A bench-mounted robot is open underneath, where its base motor and wiring are reached. The opening needs a closing plate that also carries some of the wiring's supports. 250 robots a year, one plate each.

Datum: the base axis at the bench's surface; x to the rear.
- Recess in the base: 6 deep, outlined by a circle of radius 104 about the datum and two corners of radius 10 at (121, ±44).
- M4 threads in the recess: on a radius of 97 at 55°, 115°, 180°, 245° and 305° from the rear, and at (126, 0).
- Above the plate: a cable post with an M4 thread at (10.5, 0), and four M3 board posts at (−46, 22), (−46, 66), (22, 22) and (22, 66).
- Nothing may touch the bench.
- Load: the weight of a circuit board and some cable. Dry, dusty hall.

Six millimetres of recess must hold the plate and its screw heads. With 2 mm of steel against the recess floor, 4 mm remain. Button heads for M4 are 2.2 mm high, so they stay 1.8 mm off the bench without countersinking.

Two millimetres of S235 is ample for a board and a cable post, and the six screws round the edge keep the plate flat. The outline follows the recess 0.5 mm inside it, so the plate drops in by hand and the recess shields its edge. All holes are plain clearance holes: 4.5 mm for M4 and 3.4 mm for M3. The posts have their own threads and are screwed on from below, so the plate needs no tapping. It is cut by laser in one step, then zinc plated against rust.

The part in CadQuery (millimetres):

```python
"""Bottom plate. x and y are the base's; z = 0 is the plate's underside, 4 above the bench."""

import math
import cadquery as cq

CLEAR = {2: 2.4, 2.5: 2.9, 3: 3.4, 4: 4.5, 5: 5.5, 6: 6.6, 8: 9}


def polar(radius, angle, centre=(0, 0)):
    return centre[0] + radius * math.cos(math.radians(angle)), centre[1] + radius * math.sin(math.radians(angle))


def grid(us, vs, centre=(0, 0)):
    return [(centre[0] + u, centre[1] + v) for u in us for v in vs]


BOTTOM_OUTLINE = [(0, 0, 104), (121, -44, 10), (121, 44, 10)]
BOTTOM_T = 2
BOTTOM_SCREWS = [polar(97, a) for a in (55, 115, 180, 245, 305)] + [(126, 0)]
TIE_POST_AT = (10.5, 0)
SHARE_AT = (-12, 44)
SHARE_POSTS = grid((-34, 34), (-22, 22), SHARE_AT)

# The outline runs anticlockwise round its three circles, 0.5 inside them
rim, corner = BOTTOM_OUTLINE[0][2] - 0.5, BOTTOM_OUTLINE[1][2] - 0.5
lower, upper = BOTTOM_OUTLINE[1][:2], BOTTOM_OUTLINE[2][:2]
tangent = math.degrees(math.atan2(upper[1], upper[0]) + math.acos((rim - corner) / math.hypot(*upper)))

result = (
    cq.Workplane("XY")
    .moveTo(*polar(rim, tangent))
    .threePointArc((-rim, 0), polar(rim, -tangent))
    .lineTo(*polar(corner, -tangent, lower))
    .threePointArc(polar(corner, -tangent / 2, lower), polar(corner, 0, lower))
    .lineTo(*polar(corner, 0, upper))
    .threePointArc(polar(corner, tangent / 2, upper), polar(corner, tangent, upper))
    .close()
    .extrude(BOTTOM_T)
    .faces(">Z")
    .workplane(origin=(0, 0, 0))
    .pushPoints(BOTTOM_SCREWS + [TIE_POST_AT])
    .hole(CLEAR[4])
    .pushPoints(SHARE_POSTS)
    .hole(CLEAR[3])
)
```
